The circuit board of a toy quadcopter carries its electronics and takes current out to four motors, 0.4 A each at full throttle and 1.6 A stalled. Measured from its centre, it lies inside a four-armed shell with hollow sides, 13.3 mm to the waist and 29.3 to the arm ends (3.85 end radius), with a 0.7 mm wall leaning in 5° and at most 1 mm of height; 2.75 mm posts pass through it 19 mm out on the diagonals, and 6 mm motor cans, which the shells alone must hold, stand 29.7 mm out. A 17 mm square cell hangs under the middle with two 28 AWG leads, each motor sends up two 32 AWG leads on the inner side of its can, and one aerial wire leaves the top; 200,000 are needed a year.

Current has to reach the ends of the arms, so the board takes the shell's own X shape and needs no extra wiring along them. It is 0.8 mm FR4 with two copper layers, etched, then routed from a panel.

The outline lies 1 mm inside the shell's rim. That leaves 0.3 mm to the wall at the rim and about 0.2 mm at the board's underside, where the wall leans in. Each arm ends in a 6.4 mm fork, 0.2 mm clear of the can, so the board puts no load on the motor; the horns are rounded to 0.6 mm. Holes of 2.9 mm pass the posts.

Motor leads solder into 0.5 mm holes 24.7 mm out, 3.2 mm apart, just inward of the can. The cell's 0.7 mm holes lie outside its 17 mm outline and 17 mm from each other, so an iron cannot bridge them.

CAD program (OpenSCAD, mm):

```openscad
// Frame board.

$fn = 96;

PITCH = 42;  // motor to motor
ARM = PITCH / sqrt(2);
ARMS = [45, 135, 225, 315];  // rear left, rear right, front right, front left
BOARD_T = 0.8;
BOARD_INSET = 1;  // it lies inside the bottom shell's wall
BOARD_HORN = 0.6;
MOTOR_HOLE = 6.4;  // the shells hold the motors; each arm of the board ends in a fork round one
SCREW_OUT = 19;
SPIGOT_HOLE = 2.9;
BODY_RIM = [13.3, 29.3, 3.85];  // waist, reach, end radius
MOTOR_PADS = [[24.7, -1.6], [24.7, 1.6]];  // out along the arm and across it: plus, then the switched end
CELL_PADS = [[9.5, 6.3], [2.3, -9.45]];  // plus and minus, far apart so that no iron bridges them
AERIAL_PAD = [9.1, 4.2];
LEAD_HOLE = 0.5;
CELL_HOLE = 0.7;

function polar(radius, degrees) = radius * [cos(degrees), sin(degrees)];

// Points along an arc, without its last one, where the next arc starts.
function arc(centre, radius, start, end, steps = 48) =
    [for (i = [0 : steps - 1]) centre + polar(radius, start + (end - start) * i / steps)];

// A place on each arm, with +x pointing outward.
module on_arms(out = 0) {
    for (angle = ARMS)
        rotate(angle) translate([out, 0]) children();
}

// Outline of the body: four hollow sides that run into four round arm ends.
module star(waist, reach, end_r) {
    centre = (reach - end_r) * cos(45);
    lead = waist - centre;
    side_r = (centre^2 + lead^2 - end_r^2) / (2 * (end_r - lead));
    join = atan2(lead + side_r, centre);  // slope of the line through the centres of a side and an end

    polygon([
        for (turn = [0 : 90 : 270]) each concat(
            arc(polar(reach - end_r, turn + 45), end_r, turn + join - 90, turn + 180 - join),
            arc(polar(waist + side_r, turn + 90), side_r, turn - join, turn + join - 180)
        )
    ]);
}

// The body's rim, set in behind the wall; each arm ends in a fork with round horns.
module board_outline() {
    offset(r = BOARD_HORN) offset(delta = -BOARD_HORN)
        difference() {
            star(BODY_RIM[0] - BOARD_INSET, BODY_RIM[1] - BOARD_INSET, BODY_RIM[2] - BOARD_INSET);
            on_arms(ARM) circle(d = MOTOR_HOLE);
        }
}

linear_extrude(BOARD_T)
    difference() {
        board_outline();
        on_arms(SCREW_OUT) circle(d = SPIGOT_HOLE);
        on_arms()
            for (pad = MOTOR_PADS)
                translate(pad) circle(d = LEAD_HOLE);
        translate(AERIAL_PAD) circle(d = LEAD_HOLE);
        for (pad = CELL_PADS)
            translate(pad) circle(d = CELL_HOLE);
    }
```
